Please design one post that serves two places in a bench machine with a turntable. Four of them stand on the base plate and carry the turntable's drive plate, whose underside is 100 mm above the base plate's top. Both plates are 6.35 mm thick and have a hole on the post's axis, countersunk for an M5 x 16 screw. The fifth stands on the end of the turntable's 25 mm shaft, which has a tapped M5 hole with an M5 x 16 stud that stands 8 mm out of it, and holds a light sheet cover 100 mm above that end by one M5 screw.

The worst case is a person leaning on the turntable's rim. One post then sees 250 N down, or 100 N up. A drive belt passes 23 mm from the axis of the nearest posts. The place is dry and indoors. We need 1,000 a year.

Both places ask for the same 100 mm and an M5 thread on the axis, so a plain round post with identical ends does for all five and can't be fitted upside down.

I saw it from 19.05 mm aluminium 6061-T6 bar and face both ends to length. The belt leaves room for a radius of 23 mm, and this one is 9.5 mm. Strength doesn't set the diameter: 250 N on some 265 mm² round the thread is about 1 MPa. What I want is a broad, square face to clamp on, and this bar gives one 18 mm across inside its 0.5 mm chamfers.

The threads are 13 mm deep. An M5 x 16 screw through a 6.35 mm plate reaches 9.7 mm into the post, nearly two diameters, and can't bottom. The tap drill goes three pitches further, so that an ordinary tap cuts the full depth.

CAD program (build123d, mm):

```python
"""Drive post."""

import math
from build123d import *

UP = (0, 0, 1)
DOWN = (0, 0, -1)
CUT = Mode.SUBTRACT
POST_D = 19.05
POST_L = 100
POST_THREAD = 13


def facing(point, way, x=None):
    return Location(Plane(point, x_dir=x, z_dir=way))


PITCH = {2.9: 1.3, 3: 0.5, 4: 0.7, 5: 0.8, 6: 1, 10: 1.5}
POINT = math.tan(math.radians(31))  # of a 118 degree drill


def outline(points):
    """A face in XY through (u, v) or, for a round corner, (u, v, radius)."""
    corners = [Vector(p[0], p[1]) for p in points]
    ends, edges = [], []
    for k, (p, here) in enumerate(zip(points, corners)):
        if len(p) == 2 or not p[2]:
            ends.append((here, here))
            continue
        a, b = (corners[k - 1] - here).normalized(), (corners[(k + 1) % len(corners)] - here).normalized()
        half = math.acos(a.dot(b)) / 2
        ends.append((here + a * (p[2] / math.tan(half)), here + b * (p[2] / math.tan(half))))
        edges.append(Edge.make_three_point_arc(ends[-1][0], here + (a + b).normalized() * (p[2] / math.sin(half) - p[2]), ends[-1][1]))
    edges += [Edge.make_line(ends[k - 1][1], ends[k][0]) for k in range(len(ends)) if (ends[k - 1][1] - ends[k][0]).length > 1e-6]
    face = Face(Wire(edges))
    return face if face.normal_at().Z > 0 else -face


def turned(profile, seats=(((0, 0, 0), UP),), mode=Mode.ADD):
    """A half section (r, z) revolved about each (point, way)."""
    solid = revolve(Plane.XZ * outline(profile), Axis.Z, mode=Mode.PRIVATE)
    with Locations(*[facing(*seat) for seat in seats]):
        add(solid, mode=mode)


def tapped(seats, d, depth, run_out=3):
    """Threads to that depth, with the tap drill some pitches further."""
    core = round(d - PITCH[d], 1) / 2
    end = depth + run_out * PITCH[d]
    turned([(0, 0), (d / 2, 0), (d / 2, -depth), (core, -depth), (core, -end), (0, -end - POINT * core)], seats, CUT)


d = POST_D
length = POST_L

with BuildPart() as post:
    turned([(0, 0), (d / 2 - 0.5, 0), (d / 2, 0.5), (d / 2, length - 0.5), (d / 2 - 0.5, length), (0, length)])
    tapped([((0, 0, 0), DOWN), ((0, 0, length), UP)], 5, POST_THREAD)

result = post.part
```
